A video transmitter module on the top board of a racing quadcopter needs cooling in the airflow under the frame's arch, in air of up to 35 °C. The module is 20 x 15 mm, draws up to 2.5 W, and has a 0.5 mm adhesive thermal pad on top, which alone holds the part. Measured from the module's centre, nuts and a coaxial socket begin about 12.4 mm away at both ends of its long side, and a small deck with a cable tie hangs 5.5 mm above the pad; 1,500 are needed a year.

Held only by adhesive, the sink has to be light and flat-bottomed. It is milled from 6061 bar to 22 x 18 x 2.5 mm and anodised, which overhangs the module slightly and stays 1.4 mm from the nearest neighbour.

Six grooves run in from each long edge and one from each short edge. They are 2 mm wide, so a small end mill cuts them, and 1.3 mm deep, which leaves a 1.2 mm floor to spread the heat. A 4 mm spine along the middle joins the ribs. The grooves lift the exposed surface from about 600 to 830 mm².

At 100 W/m²K in fast air that sheds about 0.08 W a kelvin. The module's 2.5 W would end some 30 K above the air. On the ground, with far less airflow, it gets much hotter, so its time limit there has to be tested.

The part in build123d (millimetres):

```python
"""Heat sink."""

from build123d import *

SINK_SIZE, SINK_GROOVE_W, SINK_GROOVE_DEPTH, SINK_BEVEL = (22, 18, 2.5), 2, 1.3, 0.3
SINK_GROOVES, SINK_PITCH, SINK_FIRST, SINK_SPINE, SINK_NAME = 6, 3.5, -9.2, 4, 11
ON_BASE = (Align.CENTER, Align.CENTER, Align.MIN)


def slot_between(a, b, width):
    with BuildSketch() as sketch:
        SlotCenterPoint(((a[0] + b[0]) / 2, (a[1] + b[1]) / 2), b, width)
    return sketch.sketch


def heat_sink_grooves():
    """Ends of the grooves: six from each long edge, and one from each short edge."""
    length, width, _ = SINK_SIZE
    half = [((SINK_FIRST + k * SINK_PITCH, width / 2 + SINK_GROOVE_W), (SINK_FIRST + k * SINK_PITCH, (SINK_SPINE + SINK_GROOVE_W) / 2)) for k in range(SINK_GROOVES)]
    half.append(((length / 2 + SINK_GROOVE_W, 0), ((SINK_NAME + SINK_GROOVE_W) / 2, 0)))
    return half + [((-a[0], -a[1]), (-b[0], -b[1])) for a, b in half]


with BuildPart() as sink:
    Box(*SINK_SIZE, align=ON_BASE)
    with BuildSketch(Plane.XY.offset(SINK_SIZE[2])):
        for a, b in heat_sink_grooves():
            add(slot_between(a, b, SINK_GROOVE_W))
    extrude(amount=-SINK_GROOVE_DEPTH, mode=Mode.SUBTRACT)
    chamfer([e for e in sink.faces().sort_by(Axis.Z)[-1].edges() if abs(e.center().Y) < SINK_GROOVE_W / 2 + 0.01], SINK_BEVEL)  # the two end grooves

result = sink.part
```
